Needed: 3,000 a year of the turning ring in a robot joint's crossed roller bearing. The gear ring on its front drives the arm with up to 284 N m, by friction under the M4 bolts that pull on this ring's threads. Heights are from its rear face; angles are from the loading plug.

- Forty rollers, 5.5 x 5.3 mm, crossed at 45°, on an 85 mm circle at 5.5 mm; worst load 1.4 kN. The fixed ring outside has an 86 mm bore, and neither ring is split.
- Rollers enter through this ring. The way is closed by a plug with an 8 mm shank and a 1 mm thick head, 9.9 mm across flats, held by a taper pin, 3 x 12 mm.
- A gear ring seats on the front face at 20 mm, with a 67 mm spigot, 3 mm long. Its O-ring bears between 67.5 and 70.5 mm.
- On 77 mm: sixteen M4 bolts from 11.25°, and four M3 screws from 45°.
- A seal lip runs on 84 mm at about 14 mm.
- A toothed rim of 62.55 mm passes through the bore. Its 60.6 mm barrel turns outward, by a knee of 1.5 mm radius, into a fixed diaphragm 1 mm behind the rear face.

The track must be hard and the sixteen threads soft, so the ring is turned from 100Cr6 tube, drilled and tapped, and only then induction hardened at the track.

The 64 mm bore lets the toothed rim pass with 0.7 mm a side. A crossed roller measures (5.5 + 5.3)/√2 = 7.6 mm over its corners, hence the 8 mm loading hole. A broached keyway, 10 mm wide and 1 mm deep, gives the plug's head a flat seat and stops it turning. The pin's hole runs parallel to the axis, and a 1.5 mm hole from the front lets the pin be driven out.

With the plug pinned in, track, outside, front face and spigot seat are ground in one holding, so the gear ring runs true to the rollers.

The M4 drillings end at about 11.4 mm from the rear, ahead of the track, which reaches 8.9 mm. The seat is 5 mm deep for the 3 mm spigot. A shallow cone, 1.5 mm long, leads the seal on.

The part in CadQuery (millimetres):

```python
"""Inner ring."""

import math
import cadquery as cq

EDGE = 0.5  # chamfer of outside edges
LEAD_IN = 0.3  # chamfer of seats and spigots
HOLE_EDGE = 0.2  # chamfer of holes
SEAL_LEAD_L = 1.5  # of the shallow cones that lead a seal's lip onto its track
DRILL_POINT = 140
OUTPUT_PCD, OUTPUT_BOLTS = 77, 16
M3, M4 = (3, 0.5), (4, 0.7)  # ISO 261 diameter and pitch
THREAD_DEPTH, TAP_DRILL_DEPTH = 6, 8
SCREWS = 4
FRONT_SCREW_START = 45  # from the loading plug
OUTPUT_BOLT_START = FRONT_SCREW_START + 180 / OUTPUT_BOLTS
PIN_D, PIN_L, PIN_TAPER = 3, 12, 1 / 50  # ISO 2339 taper pin, by its small end
INNER_D, INNER_W, INNER_BORE = 84, 20, 64
INNER_GAP, INNER_KNEE = 1, 1.5  # room for the diaphragm and its knee
SPIGOT_D = 67
SPIGOT_SEAT = 5
TRACK_D, TRACK_Z = 85, 6.5  # the rollers' circle, from the outer ring's rear face
ROLLER_D = 5.5
TRACK_HALF = ROLLER_D / math.sqrt(2)  # half the diagonal of the square track
RELIEF_W, RELIEF_DEPTH = 1, 0.3  # for the grinding wheel, beyond the corner of each V
INNER_TRACK_Z = TRACK_Z - INNER_GAP
RING_LEAD = 0.5  # a side, for the main seal
PLUG_D = 8
PLUG_HEAD_H = 1
KEYWAY_W = 10
PLUG_FROM, PLUG_TO = INNER_BORE / 2, INNER_D / 2
PLUG_SEAT = PLUG_FROM + PLUG_HEAD_H
PIN_R, PIN_SINK, PIN_HOLE_DEPTH = 35.8, 0.2, 13
PUNCH_HOLE_D, PUNCH_HOLE_R = 1.5, 36.2  # to drive the pin out; clear of the O-ring, and shut by the pin


def turned(*corners):
    """A turned piece, its half section through corners given as (diameter, z)."""
    points = [(d / 2, z) for d, z in corners]
    return cq.Workplane("XZ").polyline(points).close().revolve(360, (0, 0, 0), (0, 1, 0))


def point_of(d):
    """Height of a drill's point."""
    return d / 2 / math.tan(math.radians(DRILL_POINT / 2))


def tapped_hole(thread, edge=HOLE_EDGE):
    """A blind tapped hole that runs down from z = 0."""
    d, pitch = thread
    core = d - pitch
    return turned((0, 0), (d + 2 * edge, 0), (d, -edge), (d, -THREAD_DEPTH), (core, -THREAD_DEPTH),
                  (core, -TAP_DRILL_DEPTH), (0, -TAP_DRILL_DEPTH - point_of(core)))


def tapped_holes(thread, count, start):
    """A circle of tapped holes in the ring's front face."""
    hole = tapped_hole(thread).val()
    return (cq.Workplane("XY", origin=(0, 0, INNER_W))
            .polarArray(OUTPUT_PCD / 2, start, 360, count)
            .eachpoint(lambda place: hole.moved(place), useLocalCoordinates=True))


def track(z):
    """The V track with its relief."""
    relief = TRACK_HALF + RELIEF_DEPTH
    vee = (cq.Workplane("XZ").moveTo(TRACK_D / 2, z).polygon(4, 2 * TRACK_HALF)
           .revolve(360, (0, 0, 0), (0, 1, 0)))
    groove = (cq.Workplane("XZ").moveTo((TRACK_D - relief) / 2, z).rect(relief, RELIEF_W)
              .revolve(360, (0, 0, 0), (0, 1, 0)))
    return vee.union(groove)


def pin_size(z):
    """Diameter of the taper pin and its hole, at z from the inner ring's rear face."""
    return PIN_D + (PIN_SINK + PIN_L - z) * PIN_TAPER


def pin_hole():
    """The tapered hole through inner ring and plug, about its own axis and from the ring's rear face."""
    return turned((0, 0), (pin_size(0) + 2 * HOLE_EDGE, 0), (pin_size(HOLE_EDGE), HOLE_EDGE), (PIN_D, PIN_SINK + PIN_L),
                  (PIN_D, PIN_HOLE_DEPTH), (0, PIN_HOLE_DEPTH + point_of(PIN_D)))


seat_floor, step = INNER_W - SPIGOT_SEAT, (SPIGOT_D - INNER_BORE) / 2
ring = turned(
    (INNER_BORE, INNER_KNEE), (INNER_BORE + 2 * INNER_KNEE, 0),
    (INNER_D - 2 * EDGE, 0), (INNER_D, EDGE),
    (INNER_D, INNER_W - SEAL_LEAD_L), (INNER_D - 2 * RING_LEAD, INNER_W),
    (SPIGOT_D + 2 * LEAD_IN, INNER_W), (SPIGOT_D, INNER_W - LEAD_IN),
    (SPIGOT_D, seat_floor), (INNER_BORE, seat_floor - step),
)
ring = ring.cut(track(INNER_TRACK_Z))
ring = ring.cut(cq.Workplane("XY").box(PLUG_SEAT, KEYWAY_W, INNER_W, centered=(False, True, False)))
ring = (  # the loading hole
    ring.copyWorkplane(cq.Workplane("ZY", origin=(PLUG_SEAT, 0, INNER_TRACK_Z)))
    .pushPoints([(0, 0)])
    .cskHole(PLUG_D, PLUG_D + 2 * LEAD_IN, 90, depth=PLUG_TO - PLUG_FROM)
)
ring = ring.cut(pin_hole().translate((PIN_R, 0, 0)))
ring = ring.cut(
    cq.Workplane("XY", origin=(PUNCH_HOLE_R, 0, INNER_W))
    .circle(PUNCH_HOLE_D / 2)
    .extrude(-(INNER_W - PIN_HOLE_DEPTH))
)
ring = ring.cut(tapped_holes(M4, OUTPUT_BOLTS, OUTPUT_BOLT_START))
ring = ring.cut(tapped_holes(M3, SCREWS, FRONT_SCREW_START))

result = ring
```
